Clamped against the inside of a cabinet door, this part holds the upper end of the handle to sheet 1.5 to 6 mm thick and spreads the force over it. From the handle's shaft axis, the shaft's bearing comes through the door in a 29.5 mm hole and measures 28.4 mm across its lugs; two M5 screws, each pulling with about 2,500 N, sit 25 and 39 mm below on the centre line, in 9.5 mm door holes. The part must stay hidden behind the dish, which is 60 mm wide and ends 27.5 mm above the axis, and clear of a cap whose edge lies 75 mm below; 20,000 a year, in an outdoor cabinet.

The part only has to bridge the door's holes and press flat round them. A plain sheet does this, so it is blanked from 1.5 mm DC01 steel, with all holes pierced in the same compound die, then tumbled and powder coated.

It is 50 mm wide and 74 mm long, and reaches from 25.5 mm above the shaft's axis to 48.5 mm below. That keeps it inside the dish's outline and well clear of the cap.

The bore is 29.5 mm, the same as the door's hole, so the bearing and its lugs pass with about 0.6 mm a side. More than 10 mm of steel remains beside it. The two screw holes are 5.5 mm, with 8.5 mm between their edges. Every web is several times the sheet's thickness, which the piercing punches need, and the corners are rounded to 3.5 mm.

The part in CadQuery (millimetres):

```python
"""Backing plate."""

import cadquery as cq

SHAFT_Y = 137.5
LUG_R = 14
PLATE_POSTS = [(0, SHAFT_Y - 25), (0, SHAFT_Y - 39)]
PLATE_W, PLATE_TOP, PLATE_T, PLATE_CORNER = 50, 163, 1.5, 3.5
PLATE_L, PLATE_BORE, PLATE_HOLE = 74, 2 * LUG_R + 1.5, 5.5

plate = (
    cq.Workplane("XY")
    .center(0, PLATE_TOP - PLATE_L / 2 - SHAFT_Y)
    .rect(PLATE_W, PLATE_L)
    .extrude(PLATE_T)
    .edges("|Z")
    .fillet(PLATE_CORNER)
)
bores = (
    cq.Workplane("XY")
    .circle(PLATE_BORE / 2)
    .pushPoints([(x, y - SHAFT_Y) for x, y in PLATE_POSTS])
    .circle(PLATE_HOLE / 2)
    .extrude(PLATE_T)
)

result = plate.cut(bores)
```
